- Closes a boat's diesel tank and carries the whole tank.
- Tank below: welded aluminium, 840 x 560 mm outside and 280 mm deep, with 3 mm walls. Full, it weighs about 130 kg.
- Datum: the tank's centre, x aft, y to starboard.
- Supports: a ledge along each long side, level with the tank's rim, with M8 threads at x = ±360, y = ±315 mm.
- Filler neck: 50 mm spigot at (350, 150). Fuel pick-up: 24 mm spigot at (300, -100). Both are welded in.
- Load: 3 g downward when the boat slams.
- The tank is lowered complete through a hatch of 1,005 x 668 mm.
- Needed: 20 a year.

If the top reaches past the tank's walls it can be both lid and hanger, and the tank needs no straps. I make it 856 x 660 mm, which still passes the 668 mm hatch.

At 3 g the full tank pulls 130 x 3 x 9.81 = 3.8 kN, or 1.9 kN on each ledge. The lid rests on the ledges along the tank's whole 840 mm, so the screws only hold it down. Even if a ledge bore no nearer than the screws, 35 mm outside the wall, it would bend the plate with 67 N m. Over 840 mm that is 13 MPa in 6 mm plate, but 53 MPa in 3 mm. Beside a weld 5052 may yield at 65 MPa, so the lid is twice as thick as the walls.

It is laser-cut from 5052-H32, which welds to the tank. Four 9 mm holes leave room for M8 screws to find their threads. The 50.5 and 24.5 mm openings fit the two spigots closely enough for a fuel-tight weld.

The part in build123d (millimetres):

```python
"""Tank top."""

import math
from build123d import *

Z = Vector(0, 0, 1)
CLEAR = {3: 3.4, 4: 4.5, 5: 5.5, 6: 6.6, 8: 9, 10: 11, 12: 13.5, 14: 15.5, 22: 22.5}  # ISO 273, medium; 22 is for panel fittings
DECK_T = 6
TANK = (840, 560, 280)
TANK_SCREWS = [(x, y) for x in (-360, 360) for y in (-315, 315)]
FILLER_AT = (350, 150)
PICK_UP = (300, -100)


def aim(at, way, across=None):
    """A place whose z points that way."""
    return Location(Plane(origin=Vector(at), x_dir=across, z_dir=way))


def rod(at, way, d, length, mode=Mode.ADD):
    with Locations(aim(at, way)):
        Cylinder(d / 2, length, align=(Align.CENTER, Align.CENTER, Align.MIN), mode=mode)


def bore(at, way, d, length):
    rod(at, way, d, length, Mode.SUBTRACT)


def path(points, radii=None):
    """Lines through the points, with a radius at each corner; without radii, as fair as the corners allow."""
    points = [Vector(p) for p in points]
    radii = radii if isinstance(radii, list) else [radii] * len(points)
    edges, start = [], points[0]
    for a, b, c, radius in zip(points, points[1:], points[2:], radii):
        run = min((a - b).length, (c - b).length) / 2 - 10 if radius is None else radius * math.tan(math.radians((b - a).get_angle(c - b)) / 2)
        into, out = b + (a - b).normalized() * run, b + (c - b).normalized() * run
        edges += [Edge.make_line(start, into), Edge.make_tangent_arc(into, b - a, out)] if run else [Edge.make_line(start, b)]
        start = out
    return edges + [Edge.make_line(start, points[-1])]


def outline(plane, points, radii=0):
    """A closed polygon on the plane, with rounded corners."""
    points = [Vector(*p) for p in points]
    middle = (points[0] + points[-1]) / 2
    return plane * Face(Wire(path([middle, *points, middle], radii))).clean()


def window(plane, us, vs, radius):
    return outline(plane, [(us[0], vs[0]), (us[1], vs[0]), (us[1], vs[1]), (us[0], vs[1])], radius)


with BuildPart() as top:
    extrude(window(Plane.XY, (-TANK[0] / 2 - 8, TANK[0] / 2 + 8), (-330, 330), 10), DECK_T, Z)
    for at in TANK_SCREWS:
        bore((*at, 0), Z, CLEAR[8], DECK_T)
    bore((*FILLER_AT, 0), Z, 50.5, DECK_T)
    bore((*PICK_UP, 0), Z, 24.5, DECK_T)

result = top.part
```
